Two of these face each other in the air cylinder of a quarter-turn drive, one turned half round, and turn a gear between them. That makes 6,000 a year.

Datum: the gear's axis, crossing the 75 mm bore at mid-length. The gear has 14 teeth of module 3, shifted by 0.3, and is 26 mm wide. Below it runs its shaft, 31.6 mm across, and above it a hub, 31 mm across. The rack's datum line lies 21.9 mm from its axis. Each piston travels 33 mm outward from the shut position, plus 1.8 mm at either end.

From 19 mm above the bore's axis, a stop cam and its screws take up the middle. The cylinder ends at 72 mm, and its last 2 mm are flared to let the O-ring in. There a hollow cap begins, 72 mm wide, still 71.4 mm at 5 mm depth, then narrowing to 62 mm at 9.5 mm depth.

Provide for a 70 x 3 mm O-ring, a slide ring 75 x 72 x 4 mm, and a plastic shoe, 15.8 x 18 mm, that runs on the bore behind the rack with its flat back 35 mm from the bore's axis and a tongue on it, 3.4 mm wide and 2 mm high.

The air is oiled, at 6 bar, 8 at most.

Piston and rack are one die casting in aluminium A380, with a slide forming the teeth. Only the skirt, its grooves and the shoe's seat are machined.

At 8 bar the air pushes with 0.8 × 4,418 = 3.5 kN, and the rack takes it 21 mm off centre. That tilts the piston with 74 Nm, so a heel and two webs spread the moment over the 4.5 mm crown. The teeth also push the rack outward with 3.5 × tan 20° = 1.3 kN. Two ribs behind it pass this to the shoe, whose tongue lies between them. When the pistons close, the tilt presses on the shoe too. The slide ring sits 33.5 mm from the shoe and up to 62 mm from the mesh, so the shoe takes up to (74 + 1.3 × 62) / 33.5 = 4.6 kN. That is 16 N/mm² on its 15.8 x 18 mm toward the bore. Behind, the ribs bear on only 14 of the 18 mm, which makes 21 N/mm², about a third of acetal's yield strength. When they open, the tilt works the other way and, for most of the stroke, outweighs the teeth's push. The shoe then comes free, and the rack leans into the gear until both flanks of the teeth bear. Near shut the mesh is only 25 mm from the slide ring, so the teeth take up to 74 / 25 − 1.3 = 1.7 kN this way.

The gear runs between two cheeks, which stiffen the rack and tie its teeth together. They stay below the stop cam.

The rack reaches 37 mm past the gear's axis, because the mesh moves up to 34.8 mm along it. Its end is rounded to slip inside the opposite piston's skirt when shut.

The skirt is 74.6 mm across, 0.2 mm clear of the bore, so slide ring and shoe do the guiding, or slide ring and teeth when the pistons open. The O-ring's groove squeezes it by 17%.

The part in build123d (millimetres):

```python
"""Piston."""

from math import pi, radians, tan
from build123d import *

CUT, KEEP = Mode.SUBTRACT, Mode.INTERSECT
BORE = 75
MODULE = 3
TEETH = 14
SHIFT = 0.3
GEAR_HALF = 13
BACKLASH = 0.15
PITCH_R = MODULE * TEETH / 2
DATUM_R = PITCH_R + SHIFT * MODULE
SKIRT, YOKE, LAND_END, CROWN_IN, CROWN, PISTON_R = 23.5, 27.5, 37, 41, 45.5, 37.3
PISTON_BAND, PISTON_SEAL = (25, 4.15, 36), (31, 4.15, 35)
RACK_END, RACK_HALF, RACK_BACK, CHEEK_Y, RIB_END, RIB_HALF, FLUTE = -37, 19, -31, -16.5, -19.5, 10, 2.4
SHOE_X, SHOE_L, SHOE_Y = -6.5, 16, -35


def outline(points, mode=Mode.ADD):
    """A polygon in the open sketch; a third number rounds that corner."""
    with BuildSketch() as shape:
        Polygon(*[p[:2] for p in points], align=None)
        for x, y, r in (p for p in points if len(p) == 3):
            fillet(shape.vertices().sort_by_distance((x, y, 0))[0], r)
    add(shape.sketch, mode=mode)


def turned(points, plane=Plane.XZ, mode=Mode.ADD, arc=360):
    """Revolves (radius, height) points about the plane's y axis."""
    with BuildSketch(plane) as section:
        outline(points)
    revolve(section.sketch, Axis(plane.origin, plane.y_dir), arc, mode=mode)


def drafted(sketch, start, end, taper=0, plane=Plane.XY, mode=Mode.ADD):
    """Extrudes a sketch along the plane's normal; it narrows from start to end."""
    with BuildPart() as prism:
        extrude(sketch, abs(end - start))
        if taper:
            draft([f for f in prism.faces() if abs(f.normal_at().Z) < 0.5], Plane.XY, taper)
    solid = prism.part if end > start else prism.part.mirror(Plane.XY)
    add(plane.offset(start).location * solid, mode=mode)


def grooved(grooves, plane=Plane.XZ):
    for start, width, root in grooves:
        turned([(root, start), (root + 3, start), (root + 3, start + width), (root, start + width)], plane, CUT)


def block(xs, ys, zs, r=0, taper=0, mode=Mode.ADD):
    """A box between limits, its upright edges rounded; it narrows from zs[0] to zs[1]."""
    with BuildSketch() as plan:
        outline([(xs[i], ys[k], r)[:3 if r else 2] for i, k in ((0, 0), (1, 0), (1, 1), (0, 1))])
    drafted(plan.sketch, *zs, taper, mode=mode)


UP_Y = Plane((0, 0, 0), (1, 0, 0), (0, 1, 0))  # looks along +y


def both_sides(points):
    return points + [(p[0], -p[1], *p[2:]) for p in reversed(points)]


def piston_casting():
    pitch, tip, root = pi * MODULE, MODULE - DATUM_R, -DATUM_R - 1.25 * MODULE
    wide, narrow = (pitch / 4 + BACKLASH / 2 + h * MODULE * tan(radians(20)) for h in (1, -1.25))
    with BuildPart() as channel:  # the gear runs between two cheeks, which stiffen the rack and tie its teeth
        with BuildSketch():
            outline([(RACK_END - 1, tip), (1.5 * pitch, tip), (CROWN, tip + 1), (CROWN, 1), (RACK_END - 1, 1)])
            with Locations(*[(k * pitch, 0) for k in range(-4, 2)]):
                outline([(-wide, tip), (-narrow, root, 1.1), (narrow, root, 1.1), (wide, tip)])
        extrude(amount=RACK_HALF, both=True)
        with BuildSketch(mode=Mode.PRIVATE) as plan:
            outline(both_sides([(RACK_END - 3, GEAR_HALF + 1.3), (SKIRT - 3, GEAR_HALF + 1.3), (CROWN + 2, GEAR_HALF)]))
        drafted(plan.sketch, 1, root - 1, 2, UP_Y, KEEP)
    with BuildPart() as piston:
        with BuildSketch(mode=Mode.PRIVATE) as rack:  # two ribs carry the guide
            outline(both_sides([(RACK_BACK, FLUTE / 2), (-40, FLUTE / 2), (-40, RIB_HALF), (RACK_BACK, RIB_HALF), (RACK_BACK, RIB_HALF + FLUTE), (-40, RIB_HALF + FLUTE),
                                (-40, RACK_HALF), (root - 2, RACK_HALF), (0, RACK_HALF - 0.7)]))
        drafted(rack.sketch, CROWN_IN + 1, RACK_END, 1, Plane.YZ)
        # Its end dips under the other piston's skirt
        turned([(0, RACK_END), (30.3, RACK_END), (32.7, RACK_END + 5), (32.9, RIB_END), (36.2, RIB_END + 2.5), (37, YOKE), (37, LAND_END - 1), (0, LAND_END - 1)], Plane.YX, KEEP)
        with BuildSketch():
            outline([(RACK_END - 1, CHEEK_Y - 0.7), (6.5, CHEEK_Y, 16), (YOKE, -2), (CROWN, -1), (CROWN, 1), (RACK_END - 1, 1)])
        extrude(amount=RACK_HALF + 1, both=True, mode=CUT)
        add(channel.part, mode=CUT)
        turned([(0, CROWN_IN), (31, CROWN_IN, 1.5), (33.3, 36, 1.5), (33.7, SKIRT), (PISTON_R, SKIRT), (PISTON_R, LAND_END - 0.5), (PISTON_R - 0.5, LAND_END),
                (35.5, LAND_END), (35.2, CROWN - 4), (31.2, CROWN), (0, CROWN)], Plane.YX)  # the crown runs on into the cap
        with BuildSketch(mode=Mode.PRIVATE) as yoke:  # a heel and two webs spread the rack's moment over the crown
            Circle(34.5)
            outline(both_sides([(tip + 1.5, 12.3, 2), (0, 12.3, 5), (14, RACK_HALF, 5), (40, RACK_HALF), (40, RACK_HALF + 5), (11, RACK_HALF + 5, 10),
                                (-1, RACK_HALF + 0.7, 5), (-40, RACK_HALF + 0.7)]), KEEP)
        drafted(yoke.sketch, CROWN_IN + 0.5, YOKE, 2.5, Plane.YZ)
        block((SKIRT, YOKE + 1), (-34, RACK_BACK + 1), (-14, 14))  # the flutes end at the skirt
        with BuildSketch(mode=Mode.PRIVATE) as hollow:
            outline([(-21.5, -15, 2), (-27.7, -15, 2), (-32, 0, 25), (-27.7, 15, 2), (-21.5, 15, 2)])
        drafted(hollow.sketch, CROWN, SKIRT + 3, 3, Plane.YZ, CUT)
        with BuildSketch(mode=Mode.PRIVATE) as dimple:
            outline(both_sides([(16, 12, 2), (22, 12, 2)]))
        drafted(dimple.sketch, tip + 1, root - 1, 5, UP_Y, CUT)
    return piston.part


with BuildPart() as piston:
    add(piston_casting())
    grooved([PISTON_BAND, PISTON_SEAL], Plane.YX)
    block((SHOE_X - SHOE_L / 2, SHOE_X + SHOE_L / 2), (-BORE / 2, SHOE_Y), (-12, 12), mode=CUT)

result = piston.part
```
